A robot's screen mast has a folded front skin that is open at the back. We need the stiffener for its right rear corner; a mirrored one goes on the left. x is from the mast's centreline, y from its front face, heights from the mast's lower end.

- Skin: 1.5 mm steel, inner side face at x = 111. It is flat from y = 28 and ends at y = 43.
- Foot: 8 mm plate at the bottom. The mast ends at 645.
- Removable rear cover: inner face at y = 61.5, inner corner radius 12.5. M4 screws at x = 88, heights 96, 264 and 432.
- At x = 88, height 600, another M4 screw passes through into the plastic neck of the screen head.

Someone may push the screen with 300 N, 790 mm up; the two stiffeners share it. 300 a year.

The push makes 237 N m at the foot. The front skin takes one side of that couple and the two rear stiffeners the other, 60 mm apart, so each carries 2 kN.

An angle of 2 mm sheet fits the corner. One leg runs from y = 28 to 61.5 and overlaps the skin by 15 mm for welding. The other lies against the cover and is 35 mm wide. 2 kN on 35 x 2 mm is 28 MPa, and about the same at the lowest screw hole, where the leg is narrower but the moment smaller.

The part starts on top of the foot, at 8 mm, so that it can be welded there; otherwise the force would have to pass through the thin skin. It ends with the mast at 645.

Three 5.4 mm holes take clinched M4 nuts for the cover, and one of 4.5 mm lets the neck's screw through. The bend is pressed over a radius punch to 13 mm outside, which clears the cover's corner.

CAD program (CadQuery, mm):

```python
"""Right mast rail."""

import cadquery as cq

DECK = 360
MAST_W, MAST_D, MAST_T, MAST_FRONT_R, MAST_BACK_R = 225, 63, 1.5, 28, 14
FOOT_T = 8
RIB_T = 2
NECK = 1005  # joint between the steel mast and the head
MAST_H = NECK - DECK
COVER_SCREW_X = 88
COVER_SCREW_Z = (456, 624, 792)
SPIGOT_SCREW_Z = 960
CLEAR = {3: 3.4, 4: 4.5, 5: 5.5, 6: 6.6, 8: 9}  # ISO 273 medium
CLINCH = {4: 5.4, 5: 6.4, 6: 8.7}  # holes for self-clinching nuts


def holes(d, points):
    """Cutters along y through the back of the mast, at points (x, z)."""
    return cq.Workplane("XZ").pushPoints(points).circle(d / 2).extrude(-MAST_D)


x, y = MAST_W / 2 - MAST_T, MAST_D - MAST_T
bend = MAST_BACK_R - 3 + RIB_T  # outside radius of the fold

piece = (
    cq.Workplane("XY", origin=(0, 0, FOOT_T))
    .moveTo(x, MAST_FRONT_R)
    .lineTo(x, y - bend)
    .tangentArcPoint((x - bend, y), relative=False)
    .lineTo(COVER_SCREW_X - 12, y)
    .lineTo(COVER_SCREW_X - 12, y - RIB_T)
    .lineTo(x - bend, y - RIB_T)
    .tangentArcPoint((x - RIB_T, y - bend), relative=False)
    .lineTo(x - RIB_T, MAST_FRONT_R)
    .close()
    .extrude(MAST_H - FOOT_T)
    .cut(holes(CLINCH[4], [(COVER_SCREW_X, z - DECK) for z in COVER_SCREW_Z]))
    .cut(holes(CLEAR[4], [(COVER_SCREW_X, SPIGOT_SCREW_Z - DECK)]))
)

result = piece
```
